This part carries a servo motor on its machine and holds the front bearing. Measured back from the flange face, on the shaft's axis: the machine takes an 85 mm square flange with pilot 80 j6 and four M6 screws on a 100 mm circle, driven from behind. A 6004 bearing (20 × 42 × 12) starts at 7.5 mm and must have no end float, and ahead of it a 20 mm shaft passes, with an optional lip seal 20 × 30 × 7. Against the bearing's front the shaft carries a snap ring 1.2 mm thick, fitted from the flange side, which spreads to 23.5 mm across on its way in. The stator meets it at 23 mm with a 78 H7 bore 2 mm deep, a 4.5 mm locating pin at (22.5, -38) and four M4 tie screws at (±38, ±22.5), whose heads stay below the flange face. The winding starts at 16.5 mm, between radii 25.2 and 36.8, its coils from radius 27; metal stays about 3 mm from the coils. The rotor, 45 mm across, turns from 24.5 mm on. The bearing carries 566 N radially and 150 N axially, in hosed-down machines; 10,000 a year.

At 10,000 a year a casting die pays, so the shield is die-cast in A380 with draft and 0.5 mm of stock on the machined faces. Paint goes on before turning, which leaves joints and screw seats bare for earthing.

The flange is 11 mm thick. Each tie screw sits in a notch on a seat 10 mm deep, so its 4 mm head ends 6 mm below the flange face, and the pilot has a flat where its rim would overhang the notch. Behind the flange the body narrows to four lobes, which leaves about 7.5 mm round each M6 screw's centre. Cored pockets thin the lobes but leave 5.5 mm under the tie screws' heads.

The bearing hub is 24 mm in radius at its open end, which keeps it 3 mm from the coils. A shoulder stops the outer ring, and a groove with a 15° flank lets a bevelled circlip wedge it tight. The spigot is 78 g7 and 1.8 mm high, with an O-ring groove round it.

The part in FreeCAD (millimetres):

```python
"""Front shield."""

import math
import FreeCAD as App
import Part
from FreeCAD import Vector

WIDTH = 85
HALF = WIDTH / 2
LOBE_HALF, LOBE_R = 26.7, 4
HOLLOW_AT, HOLLOW_R = 29.3, 6
TIE_X, TIE_Y = 38, 22.5
TIE_SPOTS = [(sx * TIE_X, sy * TIE_Y) for sx, sy in ((1, 1), (-1, 1), (-1, -1), (1, -1))]
M4_CLEAR = 4.5
FRONT_L = 23
STOCK = 0.5  # on machined faces
DRAFT = 1
INNER_DRAFT = 2
POCKET_DRAFT = 1.5
LEAD_IN = 0.3
REGISTER_D = 78
REGISTER_PLAY = 0.03
SPIGOT_H, ROOM_R = 1.8, 37.5
GROOVE_D, GROOVE_W, GROOVE_DEEP = 80.1, 1.5, 0.9
RIB_T, CAST_R = 2.5, 0.6
POCKET = [(9, 40.6, 1.45), (25.4, 40.6, 2.2), (26.7, 32, 1.45), (19.3, 37.1, 15)]  # cores out a lobe's corner, outside the O-ring
POCKET_FLOOR = 5.5
FRONT_DOWEL = (TIE_Y, -TIE_X)
DOWEL_HOLE = 4.7
DOWEL_CORE = 4.4
DOWEL_DEEP = 4
KEYHOLE_TO, KEYHOLE_W = (24.6, -35.3), 3.4  # in the front shield, the dowel's core has a tail that thins the flange
FLANGE_T, FLANGE_R = 11, 7
BOLT_CIRCLE, BOLT_HOLE, BOLT_CHAMFER = 100, 7, 0.4
PILOT_D, PILOT_H, PILOT_CHAMFER = 80, 2.5, 0.4
PILOT_FLAT, FLAT_RELIEF = 38.5, 0.3
NOTCH_W, NOTCH_DEEP, NOTCH_NARROWS, NOTCH_DRAFT = 10, 9.7, 0.8, 3
HEAD_SEAT_D, HEAD_SEAT_Z = 7.6, 10  # spot-faced, so that each tie screw bears on bare metal
NECK_STEP, RAMP_W = 0.45, (16, 28)  # the middle of the flange's top slopes down to the neck
RIM_R, DISH_Z = 33.3, 0
RING_OUT_R, RING_IN_R, RING_Z = 25.2, 23.2, -1.5
MOAT_Z, NOSE_R, NOSE_Z = 4.5, 18.8, -1.5
SEAL_D, SEAL_FLOOR, EXIT_D = 30, 5.5, 24  # seat H8 (DIN 3760) for the optional lip seal 20 x 30 x 7
FRONT_BEARING = (20, 42, 12, 27)  # 6004: bore, outside, width, over the inner ring
FRONT_BEARING_Z, RELIEF_D, RELIEF = 7.5, 37, 0.5
FRONT_HUB_R, FRONT_WEB_Z, FRONT_RIB_Z = 24, 3.5, 13
BAY_AT, BAY_R = 38.5, 6  # thins the metal beside each mounting hole
CLIP_GROOVE_D, CLIP_BEVEL, CLIP_LAND, CLIP_RELIEF = 45, 15, 1.47, 0.2  # the circlip wedges on the groove's sloping flank, takes up the play and clamps the outer ring
CLIP_Z = FRONT_BEARING_Z + FRONT_BEARING[2]
AXIS = Vector(0, 0, 1)


def lean(height, angle):
    """How far a drafted wall moves over that height."""
    return height * math.tan(math.radians(angle))


def rounded(corners, z=0.0):
    """An outline through (x, y) or (x, y, radius), at height z."""
    points = [Vector(c[0], c[1], z) for c in corners]
    stops = []
    for i, corner in enumerate(corners):
        p = points[i]
        if len(corner) == 2:
            stops.append([p])
            continue
        radius = corner[2]
        back = (points[i - 1] - p).normalize()
        ahead = (points[(i + 1) % len(points)] - p).normalize()
        half = back.getAngle(ahead) / 2
        reach = radius / math.tan(half)
        middle = p + (back + ahead).normalize() * (radius / math.sin(half) - radius)
        stops.append([p + back * reach, middle, p + ahead * reach])
    edges = []
    for stop, following in zip(stops, stops[1:] + stops[:1]):
        if len(stop) == 3:
            edges.append(Part.Arc(*stop).toShape())
        edges.append(Part.LineSegment(stop[-1], following[0]).toShape())
    return Part.Wire(edges)


def drawn_in(corners, inset):
    """The corners of the same outline, offset inwards."""
    points = [Vector(c[0], c[1], 0) for c in corners]
    area = sum(a.x * b.y - a.y * b.x for a, b in zip(points, points[1:] + points[:1]))
    way = math.copysign(1, area)
    moved = []
    for i, corner in enumerate(corners):
        p = points[i]
        d1 = (p - points[i - 1]).normalize()
        d2 = (points[(i + 1) % len(points)] - p).normalize()
        n1, n2 = Vector(-d1.y * way, d1.x * way, 0), Vector(-d2.y * way, d2.x * way, 0)
        q = p + (n1 + n2) * (inset / (1 + n1.dot(n2)))
        turn = way * (d1.x * d2.y - d1.y * d2.x)
        moved.append((q.x, q.y, *[r - math.copysign(inset, turn) for r in corner[2:]]))
    return moved


def drafted(corners, start, end, angle):
    """A prism from start to end that narrows by the draft angle."""
    far = drawn_in(corners, lean(abs(end - start), angle))
    return Part.makeLoft([rounded(corners, start), rounded(far, end)], True, True)


def drafted_slot(a, b, width, start, end, angle):
    """A slot between the centres a and b that narrows by the draft angle."""
    wires = []
    for z, r in ((start, width / 2), (end, width / 2 - lean(abs(end - start), angle))):
        p, q = Vector(a[0], a[1], z), Vector(b[0], b[1], z)
        along = (q - p).normalize() * r
        across = Vector(-along.y, along.x, 0)
        wires.append(Part.Wire([
            Part.LineSegment(p - across, q - across).toShape(),
            Part.Arc(q - across, q + along, q + across).toShape(),
            Part.LineSegment(q + across, p + across).toShape(),
            Part.Arc(p + across, p - along, p - across).toShape()]))
    return Part.makeLoft(wires, True, True)


def half_section(corners):
    """Half a section through (r, z) or (r, z, radius), to be revolved about z."""
    face = Part.Face(rounded(corners))
    face.rotate(Vector(0, 0, 0), Vector(1, 0, 0), 90)
    return face


def turned(corners):
    """The half section, revolved about z."""
    return half_section(corners).revolve(Vector(0, 0, 0), AXIS, 360)


def around(shape, count, start):
    """Copies of a shape, spaced evenly about z."""
    return [shape.rotated(Vector(0, 0, 0), AXIS, start + i * 360 / count) for i in range(count)]


def lobe_corners(inset, corner):
    """The corners of the body's outline, drawn in by inset."""
    slope = math.atan2(HOLLOW_AT - LOBE_HALF, HALF - HOLLOW_AT)
    side, hollow = LOBE_HALF - inset * (1 - math.sin(slope)) / math.cos(slope), HOLLOW_AT - inset / (math.cos(slope) + math.sin(slope))
    quarter = [(HALF - inset, side, corner - inset), (hollow, hollow, HOLLOW_R + inset), (side, HALF - inset, corner - inset)]
    return [(x * c - y * s, x * s + y * c, r) for c, s in ((1, 0), (0, 1), (-1, 0), (0, -1)) for x, y, r in quarter]


def lobed(start, end, draft, inset=0.0):
    """A drafted length of the body."""
    return Part.makeLoft([rounded(lobe_corners(inset + lean(z - start, draft), LOBE_R), z) for z in (start, end)], True, True)


def spigot_stock(z, way):
    """The ring on a casting from which a spigot is turned."""
    wall, face, tip = REGISTER_D / 2 + STOCK, z + way * STOCK, z + way * (SPIGOT_H + STOCK)
    return turned([(0, face), (wall + 0.1, face), (wall, tip), (0, tip)])


def spigot_cut(z, way):
    """What the lathe takes off a joint face at z, whose spigot points to way."""
    r, top, inside = (REGISTER_D - REGISTER_PLAY) / 2, z + way * SPIGOT_H, ROOM_R - 1
    return turned([(WIDTH, z), (r, z), (r, top - way * LEAD_IN), (r - LEAD_IN, top), (inside, top), (inside, top + way * 2), (WIDTH, top + way * 2)])


def groove_cut(z, way):
    """The O-ring groove round a spigot."""
    inner, outer, floor = (GROOVE_D - GROOVE_W) / 2, (GROOVE_D + GROOVE_W) / 2, z - way * GROOVE_DEEP
    return turned([(inner, z), (outer, z), (outer, floor), (inner, floor)])


def pocket_outlines(swap=1, dowel=None):
    """In the upright lobes or, with -1, in those that the tie screws pass; the corner with a dowel has none."""
    corners = [(sx, sy) for sx in (1, -1) for sy in (1, -1) if (sx * TIE_Y, sy * TIE_X)[::swap] != dowel]
    return [[(*(sx * x, sy * y)[::swap], r) for x, y, r in POCKET] for sx, sy in corners]


def round_level(shape, z):
    """Rounds the edges of a core that lie at height z."""
    return shape.makeFillet(CAST_R, [e for e in shape.Edges if abs(e.CenterOfMass.z - z) < 0.01])


def corner_pockets(mouth, floors, dowel):
    """Pockets in the corners of the lobes, and the cored hole for a dowel."""
    pockets = []
    for floor, swap in zip(floors, (1, -1)):
        for outline in pocket_outlines(swap, dowel):
            pockets.append(round_level(drafted(outline, mouth, floor, POCKET_DRAFT), floor))
    deep = mouth - floors[0]
    core = Part.makeCone(DOWEL_CORE / 2 - lean(deep, POCKET_DRAFT), DOWEL_CORE / 2, deep, Vector(*dowel, floors[0]))
    pockets.append(round_level(core, floors[0]))
    return pockets


def tie_notches():
    """The four notches for the heads of the tie screws."""
    notches = []
    for x, y in TIE_SPOTS:
        notch = drafted_slot((x, y), (x + math.copysign(NOTCH_W, x), y), NOTCH_W - NOTCH_NARROWS, NOTCH_DEEP, -STOCK, -NOTCH_DRAFT)
        notches.append(round_level(notch, NOTCH_DEEP))
    return notches


def web_rib():
    """A drafted rib along x, from the bearing's hub to the wall."""
    start, length = (FRONT_HUB_R + ROOM_R) / 2 + 0.3 - (ROOM_R - FRONT_HUB_R + 1.4) / 2, ROOM_R - FRONT_HUB_R + 1.4
    bottom = FRONT_WEB_Z - 1
    foot = (RIB_T + 0.5) / 2
    crest = foot - lean(FRONT_RIB_Z - bottom, INNER_DRAFT)
    section = [Vector(start, y, z) for y, z in ((-foot, bottom), (foot, bottom), (crest, FRONT_RIB_Z), (-crest, FRONT_RIB_Z))]
    return Part.Face(Part.makePolygon(section + section[:1])).extrude(Vector(length, 0, 0))


def shared_edges(shape, a, b):
    """The edges of a shape along which its parts a and b meet."""
    found = []
    for edge in shape.Edges:
        middle = Part.Vertex(edge.valueAt((edge.FirstParameter + edge.LastParameter) / 2))
        if a.distToShape(middle)[0] < 1e-3 and b.distToShape(middle)[0] < 1e-3:
            found.append(edge)
    return found


def front_shield_casting():
    pilot, tip, seat = PILOT_D / 2 + STOCK, FRONT_L + SPIGOT_H + STOCK, FRONT_BEARING[1] / 2 - STOCK
    hub_end, relief = FRONT_L + STOCK, FRONT_BEARING_Z - RELIEF
    square = [(sx * HALF, sy * HALF, FLANGE_R) for sx, sy in ((1, 1), (-1, 1), (-1, -1), (1, -1))]
    casting = drafted(square, -STOCK, FLANGE_T, DRAFT)
    ramp = []
    for z, level in ((-STOCK, HALF + 0.02), (FLANGE_T, HALF - NECK_STEP + 0.02)):
        ramp.append(rounded([(side * w / 2, level + rise) for side, rise, w in ((-1, 0, RAMP_W[0]), (1, 0, RAMP_W[0]), (1, NECK_STEP, RAMP_W[1]), (-1, NECK_STEP, RAMP_W[1]))], z))
    casting = casting.cut(Part.makeLoft(ramp, True, True))
    casting = casting.fuse(lobed(FLANGE_T, hub_end, DRAFT, NECK_STEP))
    casting = casting.fuse(turned([(0, -PILOT_H), (pilot - 0.1, -PILOT_H), (pilot, -STOCK), (0, -STOCK)]))
    casting = casting.fuse(spigot_stock(FRONT_L, 1)).removeSplitter()
    # the face: dish, ring, moat and nose, then the cored bores
    casting = casting.cut(turned([
        (0, -PILOT_H), (RIM_R, -PILOT_H), (RIM_R - 0.4, DISH_Z, 0.8), (RING_OUT_R + 0.3, DISH_Z, 0.8), (RING_OUT_R, RING_Z, 0.4), (RING_IN_R, RING_Z, 0.4),
        (RING_IN_R - 0.5, MOAT_Z, 1), (NOSE_R + 0.5, MOAT_Z, 1), (NOSE_R, NOSE_Z, 0.4), (SEAL_D / 2 - STOCK, NOSE_Z), (SEAL_D / 2 - STOCK - 0.45, SEAL_FLOOR - STOCK, 0.8),
        (EXIT_D / 2 - STOCK, SEAL_FLOOR - STOCK), (EXIT_D / 2 - STOCK - 0.2, relief), (RELIEF_D / 2 - 0.2, relief), (RELIEF_D / 2, FRONT_BEARING_Z + STOCK),
        (seat - 0.5, FRONT_BEARING_Z + STOCK, 0.8), (seat, hub_end), (FRONT_HUB_R, hub_end), (FRONT_HUB_R, tip), (0, tip)]))
    # room for the winding head, round the bearing's hub
    casting = casting.cut(turned([
        (FRONT_HUB_R, hub_end), (FRONT_HUB_R + 0.55, FRONT_BEARING_Z, 2), (FRONT_HUB_R + 2.5, FRONT_WEB_Z, 1.5), (ROOM_R - lean(tip - FRONT_WEB_Z, INNER_DRAFT), FRONT_WEB_Z, 1.5),
        (ROOM_R, tip), (FRONT_HUB_R, tip)]))
    bay = Part.makeCone(BAY_R - lean(tip - FRONT_WEB_Z, 1), BAY_R, tip - FRONT_WEB_Z, Vector(BAY_AT - BAY_R, 0, FRONT_WEB_Z))
    for core in around(bay, 4, 45):
        casting = casting.cut(core)
    casting = casting.removeSplitter()
    ribs = around(web_rib(), 8, 22.5)
    ribbed = casting.multiFuse(ribs).removeSplitter()
    casting = ribbed.makeFillet(CAST_R, shared_edges(ribbed, Part.makeCompound(ribs), casting))
    # the pilot is flattened beside each notch, so that a key reaches the screw
    casting = casting.cut(pilot_flats())
    for notch in tie_notches():
        casting = casting.cut(notch)
    for pocket in corner_pockets(hub_end, (POCKET_FLOOR, HEAD_SEAT_Z + POCKET_FLOOR), FRONT_DOWEL):
        casting = casting.cut(pocket)
    casting = casting.cut(drafted_slot(FRONT_DOWEL, KEYHOLE_TO, KEYHOLE_W, hub_end, POCKET_FLOOR + CAST_R, POCKET_DRAFT))
    bolt_core = Part.makeCone(BOLT_HOLE / 2 - 0.45, BOLT_HOLE / 2 - 0.15, FLANGE_T + STOCK, Vector(BOLT_CIRCLE / 2, 0, -STOCK))
    for core in around(bolt_core, 4, 45):
        casting = casting.cut(core)
    return casting


def pilot_flats():
    wedge = half_section([(PILOT_FLAT, -PILOT_H), (PILOT_FLAT + 0.3, FLAT_RELIEF), (HALF, FLAT_RELIEF), (HALF, -PILOT_H)])
    wedge = wedge.translated(Vector(0, -15, 0)).extrude(Vector(0, 30, 0))
    rim = Part.makeCone(PILOT_D / 2 + 1, PILOT_D / 2 + STOCK + 0.1, PILOT_H + FLAT_RELIEF, Vector(0, 0, -PILOT_H))
    flats = [wedge.rotated(Vector(0, 0, 0), AXIS, math.degrees(math.atan2(y, x))).common(rim) for x, y in TIE_SPOTS]
    return Part.makeCompound(flats)


def clip_flank(r):
    """Where the circlip groove's sloping flank lies at that radius, behind the bearing."""
    return CLIP_LAND - lean(r - FRONT_BEARING[1] / 2, CLIP_BEVEL)


def drilled(d, deep):
    """A blind hole below z = 0, with a chamfered mouth and a 140 degree point."""
    return turned([(0, 0), (d / 2 + LEAD_IN, 0), (d / 2, -LEAD_IN), (d / 2, -deep), (0, -deep - lean(d / 2, 20))])


pilot, seal, seat, clip = PILOT_D / 2, SEAL_D / 2, FRONT_BEARING[1] / 2, CLIP_GROOVE_D / 2
hub_end = FRONT_L + STOCK
shield = front_shield_casting()
# flange face and pilot
shield = shield.cut(turned([(WIDTH, 0), (pilot, 0), (pilot, PILOT_CHAMFER - PILOT_H), (pilot - PILOT_CHAMFER, -PILOT_H), (WIDTH, -PILOT_H)]))
# seal seat, shaft exit, bearing seat with its shoulder, circlip groove
shield = shield.cut(turned([
    (0, NOSE_Z), (seal + LEAD_IN, NOSE_Z), (seal, NOSE_Z + LEAD_IN), (seal, SEAL_FLOOR), (EXIT_D / 2, SEAL_FLOOR), (EXIT_D / 2, FRONT_BEARING_Z),
    (seat, FRONT_BEARING_Z), (seat, CLIP_Z - CLIP_RELIEF), (clip, CLIP_Z - CLIP_RELIEF), (clip, CLIP_Z + clip_flank(clip)), (seat, CLIP_Z + CLIP_LAND),
    (seat, hub_end - 0.5), (seat + 0.5, hub_end), (0, hub_end)]))
shield = shield.cut(spigot_cut(FRONT_L, 1))
shield = shield.cut(groove_cut(FRONT_L, 1))
bolt_at = Vector(BOLT_CIRCLE / 2, 0, 0)
for hole in around(Part.makeCylinder(BOLT_HOLE / 2, FLANGE_T + 1, bolt_at), 4, 45):
    shield = shield.cut(hole)
for sink in around(Part.makeCone(BOLT_HOLE / 2 + BOLT_CHAMFER, BOLT_HOLE / 2 - BOLT_CHAMFER, 2 * BOLT_CHAMFER, bolt_at), 4, 45):
    shield = shield.cut(sink)
for x, y in TIE_SPOTS:
    shield = shield.cut(Part.makeCylinder(M4_CLEAR / 2, FRONT_L, Vector(x, y, 0)))
    shield = shield.cut(Part.makeCylinder(HEAD_SEAT_D / 2, HEAD_SEAT_Z, Vector(x, y, 0)))
shield = shield.cut(drilled(DOWEL_HOLE, DOWEL_DEEP).translated(Vector(*FRONT_DOWEL, FRONT_L)))

result = shield
Part.show(result)
```
